This fitting holds the top of a prosthetic leg's thigh tube and sits on an adjustable pyramid joint. Heights run from the pyramid's root toward the tube.

- The pyramid is 10.5 mm high and 17.5 across its top, with flanks undercut at 14°, on a dome of 22 mm radius and 36 mm diameter. A flat plate lies 7.2 mm below the root.
- Four standard M8 x 12 set screws, square to the flanks, lock it at 15 Nm, about 9.4 kN each. It must tilt 7° each way.
- The tube is 30 mm outside, with 2 mm aluminium walls. A technician must be able to turn it, lock it and take it out.
- Loads: 132 Nm of bending in the walking direction and 15 Nm of twist.
- Room: 55 mm of height, and 32 mm of radius under clothing.
- 200 a year, worn in sweat and rain.

One piece of titanium grade 5 does both jobs. The set screws spread the receiver's ring while push-off bends it; I estimate about 700 MPa there, still to be tested, against some 830 MPa yield.

The ring is 39 mm across and ends 4 mm below the root, which leaves about 1 mm over the plate at full tilt. Above it, a 30.1 mm bore takes 31.5 mm of tube. A single 1.5 mm slit at the back ends in a 4 mm hole, so that no sharp slit end lies in the bent wall. Beside that hole the 34 mm neck keeps about 1,320 mm³: 132 Nm gives 100 MPa. The hole about triples that at its very edge, to 300 MPa at each step, against a fatigue strength of some 500 MPa.

An M5 screw through a 17 mm wide lug closes the slit. At 4.5 kN, which a stainless M5 stands, and a friction of 0.15, two halves hold at least 2 × 4,500 × 0.15 × 0.015 = 20 Nm.

It is turned with a flange that is milled down to the lug, then slit with an 80 mm saw. The 50 mm saw that the program draws would have its axis only 6 mm behind the lug, which its arbor would strike. With its axis 46 mm behind the tube's and 48 mm above the root, the larger saw clears the lug and ends in the same 4 mm hole.

CAD program (CadQuery, mm):

```python
"""Tube clamp."""

import math
import cadquery as cq

QUARTERS = (0, 90, 180, 270)


def sin(angle):
    return math.sin(math.radians(angle))


def cos(angle):
    return math.cos(math.radians(angle))


def tan(angle):
    return math.tan(math.radians(angle))


THIGH_D = 30
TUBE_PLAY = 0.1
DOME_R = 22
BOSS_D = 19
BOSS_H = 10.5
BOSS_AF = 17.5
BOSS_FLANK = 14
DOME_CENTRE = -math.sqrt(DOME_R**2 - (BOSS_D / 2) ** 2)
RECEIVER_D, RECEIVER_BORE, RECEIVER_RIM, RECEIVER_TOP = 39, 26, -4, 9
SET_SCREW_D, SET_THREAD_L = 8, 10.5
SET_SCREW_L = 12
SET_TIP_Z = 5.5
SET_TIP_R = BOSS_AF / 2 - (BOSS_H - SET_TIP_Z) * tan(BOSS_FLANK)
SET_OUT_R, SET_OUT_Z = SET_TIP_R + SET_SCREW_L * cos(BOSS_FLANK), SET_TIP_Z - SET_SCREW_L * sin(BOSS_FLANK)
CLAMP_L, CLAMP_SEAT, CLAMP_BAND, CLAMP_D, CLAMP_NECK = 47, 15.5, 24, 36, 34
CLAMP_LUG_D, CLAMP_LUG_W, CLAMP_LUG_L, CLAMP_SCREW_Y = 56, 17, 14, 22
CLAMP_SCREW_D, CLAMP_SCREW_CLEARANCE = 5, 5.5
SLIT_W, SLIT_SAW, SLIT_END_D, SLIT_END_Z = 1.5, 50, 4, 21  # one slit, along the load, which ends in a round hole at the back
SLIT_CENTRE = (CLAMP_LUG_D / 2 + 6, 39)


def dome_height(r):
    return DOME_CENTRE + math.sqrt(DOME_R**2 - r * r)


r, lug_z = CLAMP_D / 2, CLAMP_L - CLAMP_LUG_L
bore = (THIGH_D + TUBE_PLAY) / 2
ring = RECEIVER_D / 2
dome_in = RECEIVER_BORE / 2
dome_out = math.sqrt(DOME_R**2 - (RECEIVER_RIM - DOME_CENTRE) ** 2)
dome_mid = (dome_in + dome_out) / 2

# The turned body, from inside its dome seat round to the tube's seat
body = (
    cq.Workplane("XZ")
    .moveTo(dome_in, dome_height(dome_in))
    .threePointArc((dome_mid, dome_height(dome_mid)), (dome_out, RECEIVER_RIM))
    .lineTo(ring - 2, RECEIVER_RIM)
    .lineTo(ring - 1.1, RECEIVER_RIM + 0.9)
    .lineTo(ring, RECEIVER_TOP - 1)
    .lineTo(CLAMP_NECK / 2, RECEIVER_TOP + 2)
    .lineTo(CLAMP_NECK / 2, CLAMP_BAND)
    .lineTo(r, CLAMP_BAND + 1)
    .lineTo(r, CLAMP_L)
    .lineTo(bore + 0.5, CLAMP_L)
    .lineTo(bore, CLAMP_L - 0.5)
    .lineTo(bore, CLAMP_SEAT)
    .lineTo(dome_in, CLAMP_SEAT)
    .close()
    .revolve(360, (0, 0, 0), (0, 1, 0))
)

# The lug, blended into the band
lug_plane = cq.Workplane("XY", origin=(0, 0, lug_z))
lug = (
    lug_plane.circle(r)
    .extrude(CLAMP_LUG_L)
    .union(
        lug_plane.box(CLAMP_LUG_W, CLAMP_LUG_D / 2 + 2, CLAMP_LUG_L, centered=(True, False, False))
    )
    .edges("|Z")
    .edges(cq.selectors.BoxSelector((-r, 1, lug_z), (r, r, CLAMP_L)))
    .fillet(2.6)
    .intersect(lug_plane.circle(CLAMP_LUG_D / 2).circle(r - 1).extrude(CLAMP_LUG_L))
)
clamp = body.union(lug)

# Set screws, square to the flanks of the boss
set_screw = (
    cq.Workplane(
        cq.Plane(
            origin=(SET_OUT_R, 0, SET_OUT_Z),
            xDir=(0, 1, 0),
            normal=(-cos(BOSS_FLANK), 0, sin(BOSS_FLANK)),
        )
    )
    .circle(SET_SCREW_D / 2)
    .extrude(SET_THREAD_L, both=True)
)
for a in QUARTERS:
    clamp = clamp.cut(set_screw.rotate((0, 0, 0), (0, 0, 1), a))

# Clamp screw: clearance on one side of the slit, thread on the other
screw_plane = cq.Workplane("YZ", origin=(0, CLAMP_SCREW_Y, CLAMP_L - CLAMP_LUG_L / 2))
clamp = clamp.cut(screw_plane.circle(CLAMP_SCREW_CLEARANCE / 2).extrude(CLAMP_LUG_W))
clamp = clamp.cut(screw_plane.circle(CLAMP_SCREW_D / 2).extrude(-CLAMP_LUG_W))

# Slit and the round hole at its end
slit_end = (
    cq.Workplane("XZ", origin=(0, CLAMP_NECK / 2, SLIT_END_Z))
    .circle(SLIT_END_D / 2)
    .extrude(3.5, both=True)
)
slit = (
    cq.Workplane("YZ")
    .center(SLIT_CENTRE[0], SLIT_CENTRE[1] + SLIT_SAW / 2)
    .slot2D(2 * SLIT_SAW, SLIT_SAW, 90)
    .extrude(SLIT_W / 2, both=True)
)
clamp = clamp.cut(slit_end).cut(slit)

result = clamp
```
